Datum: centre of the encoder shaft's end, z up along the shaft; mm.
- One fingertip turns this dial to set a temperature. It has no end stop.
- Shaft: 6 across, 4.5 over its flat; the flat runs 7.5 down from the end. Detents, 24 a turn, need up to 12 N mm.
- A bought spring clip ring, 3 wide, is available to grip a diameter of 8.8.
- The dial sits in a round cup, 35.6 across at its mouth (z 1.5) and 35.2 at its floor (z −10.5). A nut in the cup reaches up to z −8.5, and the encoder's bush, 7 across, stands through it to z −8.
- It must pull off for service, without a set screw.
- Gloves, splashes, 70% ethanol.
- Yearly quantity 1,500.

A moulding gives the shaft's flat, the finger hollow and the marks in one shot, so I choose black ABS, hollow underneath to keep its walls thin.

- The disc is 34.4 mm across, about 0.5 mm clear of the cup. It stands 2 mm above the shaft's end, just over the cup's mouth, and its 1.6 mm skirt reaches 5 mm below that end.
- A dimple 9 mm across and 1 deep lies 8.5 mm off centre. There 12 N mm takes 12 / 8.5 = 1.4 N, light for one finger.
- The hub is 7 mm long and ends 1.5 mm above the nut and 1 mm above the bush. Its bore has the shaft's own size, 6.0 mm and 4.5 over the flat, and leaves the grip to the clip ring: a slit 0.8 mm wide and 5 long lets the hub's lower part give, and the ring closes it on the shaft. The top 2 mm has no slit, and there a tight bore of 5.9 mm would stay stretched by 0.1 / 5.9 = 1.7%, at which ABS is likely to crack under ethanol. So the mould's pin is sized on the first shots, until the bore just slides on the shaft. The bore runs down without draft, which a polished pin only 7 mm long can do without: a draft of 0.52° would leave it 2 × 7 × tan 0.52° = 0.13 mm loose at the hub's lower end, more than a light ring can close on so short and stiff a hub.
- Twenty-four small pits round the rim match the detents.
- Fingers can't pull the dial off, as it stands only 0.5 mm out of the cup, and the gap round it is too narrow for a sturdy hook. So the rim has two opposite notches, 2 mm wide and 2 deep, down through the whole skirt and midway between pits. They are deeper than the skirt is thick, and so open into the hollow. From a notch's floor to the cup is about 17.7 − 15.2 = 2.5 mm: a hook of 1 mm wire, 2.2 mm across its bent end, goes down there and catches 2.2 − 1 = 1.2 mm under the disc. Two such hooks draw the dial straight off.

The part in FreeCAD (millimetres):

```python
"""Dial. The shaft's end lies at z = 0."""

import math

import FreeCAD as App
import Part
from FreeCAD import Vector

DIAL_D, FACE_D, DIAL_H, DIAL_WALL, DIAL_TOP, CLICKS = 34.4, 29.5, 7, 1.6, 2, 24
DIMPLE_D = 9
DIMPLE_H = 1
DIMPLE_OUT = 8.5
SHAFT_D = 6
SHAFT_FLAT = 4.5
HUB_D, SLIT, SLIT_H = 8.8, 0.8, 5  # a spring ring closes the slit hub on the shaft
NOTCH, NOTCH_IN = 2, 2  # width and depth; two hooks pull the dial off by its notches
DOWN = Vector(0, 0, -1)


def shaft_section(z):
    r = SHAFT_D / 2
    x = SHAFT_FLAT - r
    y = math.sqrt(r**2 - x**2)
    start, end = Vector(x, y, z), Vector(x, -y, z)
    arc = Part.Arc(start, Vector(-r, 0, z), end).toShape()
    return Part.Wire([arc, Part.makeLine(end, start)])


def slit_section(z, grow=0):
    x, y = SLIT / 2 + grow, (HUB_D + 1) / 2 + grow
    return Part.makePolygon([Vector(-x, -y, z), Vector(x, -y, z), Vector(x, y, z), Vector(-x, y, z), Vector(-x, -y, z)])


def notch_section(z, grow=0):
    x, y = DIAL_D / 2 - NOTCH_IN - grow, NOTCH / 2 + grow
    out = DIAL_D / 2 + 1
    return Part.makePolygon([Vector(x, -y, z), Vector(out, -y, z), Vector(out, y, z), Vector(x, y, z), Vector(x, -y, z)])


def circles(shape, radius, z):
    return [e for e in shape.Edges if isinstance(e.Curve, Part.Circle)
            and abs(e.Curve.Radius - radius) < 1e-4 and abs(e.Curve.Center.z - z) < 1e-4]


rim, face, skirt = DIAL_D / 2, FACE_D / 2, DIAL_TOP - DIAL_H
points = [(0, 0), (face - 0.8, 0), (rim - DIAL_WALL - 0.1, -1), (rim - DIAL_WALL, skirt), (rim, skirt), (rim - 0.1, DIAL_TOP - 1),
          (face + 0.2, DIAL_TOP - 1), (face, DIAL_TOP), (0, DIAL_TOP), (0, 0)]
section = Part.Face(Part.makePolygon([Vector(x, 0, z) for x, z in points]))
dial = section.revolve(Vector(0, 0, 0), Vector(0, 0, 1), 360)
dial = dial.makeFillet(0.7, circles(dial, face, DIAL_TOP))

# hub
hub_end = HUB_D / 2 - DIAL_H * math.tan(math.radians(0.6))
hub = Part.makeCone(HUB_D / 2, hub_end, DIAL_H, Vector(0, 0, 0), DOWN)
dial = dial.fuse(hub).removeSplitter()
dial = dial.makeFillet(0.4, circles(dial, HUB_D / 2, 0))

# the bore has no draft, so that the ring can close the hub on the shaft
shaft = Part.makeLoft([shaft_section(0), shaft_section(-DIAL_H)], True, True)
dial = dial.cut(shaft)

slit_grow = SLIT_H * math.tan(math.radians(0.6))
slit = Part.makeLoft([slit_section(SLIT_H - DIAL_H), slit_section(-DIAL_H, slit_grow)], True, True)
dial = dial.cut(slit)

dimple = Part.makeCone(DIMPLE_D / 2, DIMPLE_D / 2 - 0.3, DIMPLE_H, Vector(DIMPLE_OUT, 0, DIAL_TOP), DOWN)
dial = dial.cut(dimple)

clicks = []
for i in range(CLICKS):
    angle = 2 * math.pi * i / CLICKS
    r = (rim + face) / 2
    clicks.append(Part.makeCylinder(0.6, 0.4, Vector(r * math.cos(angle), r * math.sin(angle), DIAL_TOP - 1), DOWN))
dial = dial.cut(Part.makeCompound(clicks))

# notches, midway between clicks
notch_grow = (DIAL_TOP + DIAL_H) * math.tan(math.radians(0.6))
for turn in (0, 180):
    notch = Part.makeLoft([notch_section(DIAL_TOP), notch_section(-DIAL_H, notch_grow)], True, True)
    notch.rotate(Vector(0, 0, 0), Vector(0, 0, 1), 180 / CLICKS + turn)
    dial = dial.cut(notch)

result = dial
Part.show(result)
```
